Hollow motor shaft of a robot joint. Datum: the front bearing's front face, z = 0, rear positive.

- Front bearing: 20 mm bore, z = 0 to 4.
- Wave generator cam: 20.02 mm socket over the shaft's front end, which lies at z = -2.5; four M1.6 screws on a 16.5 mm circle reach in 3.2 mm.
- Lip seal for 22 mm: z = 5 to 9.
- Rotor stack: starts at z = 11.8, up to 10.7 mm long; bore 19 mm with a flat 9 mm from the axis. Sixteen magnets round it begin at 13.5 mm radius.
- Rear bearing: 17 mm bore, z = 23.1 to 28.1. An encoder wheel with a 17.03 mm pilot and an M16 x 0.5 thread clamps it; the shaft may reach z = 32.
- A 12 mm tube passes through, turning slowly.
- 0.29 N m at most, 3,030 rpm, in grease ahead of the seal.
- 1,500 a year.

Torque decides nothing here: 0.29 N m in a 20 mm journal with a 13 mm bore gives about 0.2 MPa. The seal decides the material. Its lip rubs at π x 0.022 x 50.5 = 3.5 m/s, so I take 42CrMo4, turn it from bar, harden the seal's track by induction and grind it with both journals.

The 13 mm bore clears the tube by 0.5 mm. At the front it leaves a wall thick enough for the M1.6 threads, with 0.95 mm between thread and bore.

The diameters fall to the rear from a 29 mm collar, 1 mm thick. It stops the stack and the magnets, and a 0.6 mm fillet joins it to the seal's track. The stack's seat is 18.94 mm with a matching flat, which leaves a thin gap for adhesive. Its end is the rear bearing's shoulder.

The 17.01 mm journal runs 1.1 mm past the bearing to centre the encoder wheel. The thread's undercut, at 15.2 mm, leaves a wall of 1.1 mm.

CAD program (OpenSCAD, mm):

```openscad
// Rotor shaft.

$fn = 96;
eps = 0.01;

EDGE = 0.2;  // broken edges
LEAD = 0.3;  // lead-in chamfers
PITCH = 0.35;  // M1.6
MOUTH = 0.2;  // chamfer on a tapped or reamed hole
MOUTH_ANGLE = 60;
MOUTH_DEPTH = MOUTH / tan(MOUTH_ANGLE / 2);
DRILL_POINT = 140;
// the wave generator to the shaft's end
CAM_PCD = 16.5;
CAM_M = 1.6;
CAM_SCREW_L = 5;
CAM_ANGLES = [45:90:315];
CAM_WEB = 1.8;
FRONT_BEARING = [20, 27, 4];
REAR_BEARING = [17, 26, 5];
// ground to k6
FRONT_JOURNAL = FRONT_BEARING[0] + 0.01;
REAR_JOURNAL = REAR_BEARING[0] + 0.01;
ROTOR_SEAL = [22, 28, 4];
SHEET = 0.5;
SHEETS = 20;
STACK = SHEET * SHEETS;
STACK_GROWTH = 0.7;  // room behind both stacks for varnish and thick sheet; a stack over 10.5 loses a sheet
COIL_END = 2;
YOKE_BORE = 19;
YOKE_FLAT = 9;
YOKE_PLAY = 0.06;
WALL_Z = -6.3;
WEB_T = 1;
COIL_ROOM = 0.8;
SHAFT_BORE = 13;
SHAFT_NOSE = 2.5;
COLLAR_D = 29;
COLLAR_T = 1;
COLLAR_FILLET = 0.6;
HUB_M = 16;
HUB_PILOT_L = 1.1;
RELIEF_D = 15.2;
RELIEF_W = 0.9;
ENCODER_SLEEVE_L = 2.7;
ENCODER_FLANGE_T = 1.2;
Z_ROTOR_SEAL = WALL_Z - ROTOR_SEAL[2];
Z_WEB = Z_ROTOR_SEAL - WEB_T;
Z_SHAFT = Z_WEB - FRONT_BEARING[2];
Z_STACK = WALL_Z + COIL_ROOM + COIL_END;
Z_REAR_BEARING = Z_STACK + STACK + STACK_GROWTH + 0.6;
Z_WASHER = Z_REAR_BEARING + REAR_BEARING[2];
Z_TRACK = Z_WASHER + ENCODER_SLEEVE_L + ENCODER_FLANGE_T;
CAM_GRIP = CAM_SCREW_L - CAM_WEB;
STACK_Z = Z_STACK - Z_SHAFT;
REAR_BEARING_Z = Z_REAR_BEARING - Z_SHAFT;
RELIEF_Z = Z_WASHER + HUB_PILOT_L - Z_SHAFT;
SHAFT_END = Z_TRACK - 0.1 - Z_SHAFT;

// Outlines are rows of [diameter, z, chamfer].
ROTOR_SHAFT = [
    [FRONT_JOURNAL, -SHAFT_NOSE, LEAD],
    [FRONT_JOURNAL, FRONT_BEARING[2]],
    [ROTOR_SEAL[0], FRONT_BEARING[2], LEAD],
    // fillet under the collar
    for (a = [180:-7.5:90])
        [ROTOR_SEAL[0] + 2 * COLLAR_FILLET * (1 + cos(a)),
         STACK_Z - COLLAR_T - COLLAR_FILLET * (1 - sin(a))],
    [COLLAR_D, STACK_Z - COLLAR_T, EDGE],
    [COLLAR_D, STACK_Z, EDGE],
    [REAR_JOURNAL, STACK_Z],
    [REAR_JOURNAL, RELIEF_Z, EDGE],
    [RELIEF_D, RELIEF_Z],
    [RELIEF_D, RELIEF_Z + RELIEF_W],
    [HUB_M, RELIEF_Z + RELIEF_W],
    [HUB_M, SHAFT_END, 0.35],
    [SHAFT_BORE, SHAFT_END, EDGE],
    [SHAFT_BORE, -SHAFT_NOSE, EDGE]
];

// The seat of the stack, rooted in the collar and the shaft's wall.
YOKE_SEAT = [
    [SHAFT_BORE + 2, STACK_Z - COLLAR_T / 2],
    [YOKE_BORE - YOKE_PLAY, STACK_Z - COLLAR_T / 2],
    [YOKE_BORE - YOKE_PLAY, REAR_BEARING_Z, LEAD],
    [SHAFT_BORE + 2, REAR_BEARING_Z]
];

// An outline's corners as [radius, z], with the chamfers cut.
function corners(outline) =
    let (n = len(outline), plain = [for (row = outline) [row[0] / 2, row[1]]])
    [for (k = [0:n - 1])
        let (row = outline[k], p = plain[k])
        each len(row) > 2
            ? [for (q = [plain[(k + n - 1) % n], plain[(k + 1) % n]])
                p + (q - p) / norm(q - p) * row[2]]
            : [p]];

function point_length(d) = d / 2 / tan(DRILL_POINT / 2);

module turned(outline) {
    rotate_extrude() polygon(corners(outline));
}

// A tapped or reamed hole under z = 0, with its chamfer and the drill's point.
module blind_hole(d, drill, depth, drill_depth) {
    turned([
        [0, eps],
        [d + 2 * MOUTH, eps],
        [d + 2 * MOUTH, 0],
        [d, -MOUTH_DEPTH],
        [d, -depth],
        [drill, -depth],
        [drill, -drill_depth],
        [0, -drill_depth - point_length(drill)]
    ]);
}

// For a screw that reaches in by grip.
module tapped_hole(m, grip) {
    blind_hole(m, m - PITCH, grip + 2 * PITCH, grip + 4 * PITCH);
}

module yoke_seat() {
    difference() {
        turned(YOKE_SEAT);
        translate([YOKE_FLAT - YOKE_PLAY / 2, -YOKE_BORE / 2, STACK_Z - COLLAR_T])
            cube([YOKE_BORE, YOKE_BORE, REAR_BEARING_Z - STACK_Z + 2 * COLLAR_T]);
    }
}

difference() {
    union() {
        turned(ROTOR_SHAFT);
        yoke_seat();
    }
    for (a = CAM_ANGLES)
        rotate([0, 0, a])
            translate([CAM_PCD / 2, 0, -SHAFT_NOSE])
                rotate([180, 0, 0])
                    tapped_hole(CAM_M, CAM_GRIP);
}
```
